A small feed screw runs in two ball bearings. This ring closes the front one, sets the bearings' preload and limits how far the screw can be pulled forward. Distances run forward from the bearing's front face, in mm.

- Bearing: outer ring 7 in diameter; inner ring 3 bore and 4.3 outside.
- Screw: its journal, 3 in diameter, ends at the bearing's front face with a 0.3 chamfer.
- Wave washer against the outer ring: 6.8 x 5, giving 7 N at a height of 0.5.
- Frame: M8 x 0.75 thread from the bearing face to 5, open at the front. Nothing may stand out beyond it.
- A pull of up to 25 N on the screw must not press the washer flat. The inner ring may move forward 0.05 and no more.
- It is adjusted at assembly with a flat blade from the front.
- 2,000 a year.

Two jobs meet in one ring: it presses the washer on the outer ring, and it stops the inner ring. I turn it from brass C360, which threads cleanly and turns smoothly in an aluminium or steel frame.

The body is 4.3 mm long, so with the washer's 0.5 mm behind it, its front lies 0.2 mm inside the frame. A body of 4.5 mm would be flush with nothing to spare: the ring is set from the bearing, so if the parts behind it add up 0.1 mm long, it would stand 0.1 mm out of the frame. This one then still lies 0.1 mm inside. The thread covers 3.3 mm. The last 1 mm is a plain nose, 6.8 mm in diameter, which clears the imperfect threads at the bottom of the hole.

A collar 4.2 mm across stands 0.45 mm beyond the nose. It passes inside the washer and faces only the inner ring, with a 0.05 mm gap. At 25 N its ring of 6.8 mm² carries under 4 MPa.

The gap is too small to make, so it is set: screw in until the collar touches, then back off a sixteenth of a turn, 0.047 mm. The washer's 7 N won't keep it there, so a little thread lock goes on the thread beforehand, well clear of the nose and the bearing. A slot 1 mm wide and deep takes the blade.

The model, in FreeCAD:

```python
"""Bearing retainer.

z = 0 is the slotted front, 4.8 mm forward of the bearing's face; z runs rearward, towards the bearing.
"""

import FreeCAD as App
import Part
from FreeCAD import Vector

WAVE_H = 0.5
RING_D = 8
RING_L = 4.3  # leaves the front 0.2 inside the frame
RING_NOSE = 1
RING_NOSE_D = 6.8
RING_BORE = 3
RING_SLOT = 1
COLLAR_D, COLLAR_GAP = 4.2, 0.05
COLLAR_H = WAVE_H - COLLAR_GAP
EDGE = 0.3


def round_bar(d, z0, z1):
    return Part.makeCylinder(d / 2, z1 - z0, Vector(0, 0, z0))


ring = round_bar(RING_D, 0, RING_L - RING_NOSE)
ring = ring.makeChamfer(EDGE, [e for e in ring.Edges if isinstance(e.Curve, Part.Circle)])
ring = ring.multiFuse([
    round_bar(RING_NOSE_D, 0, RING_L),
    round_bar(COLLAR_D, RING_L, RING_L + COLLAR_H),
]).removeSplitter()
ring = ring.cut(round_bar(RING_BORE, 0, RING_L + COLLAR_H))

# The slot runs out past the rim on both sides
slot_l = RING_D + 2
slot = Part.makeBox(slot_l, RING_SLOT, RING_SLOT, Vector(-slot_l / 2, -RING_SLOT / 2, 0))
ring = ring.cut(slot)

result = ring.removeSplitter()
Part.show(result)
```
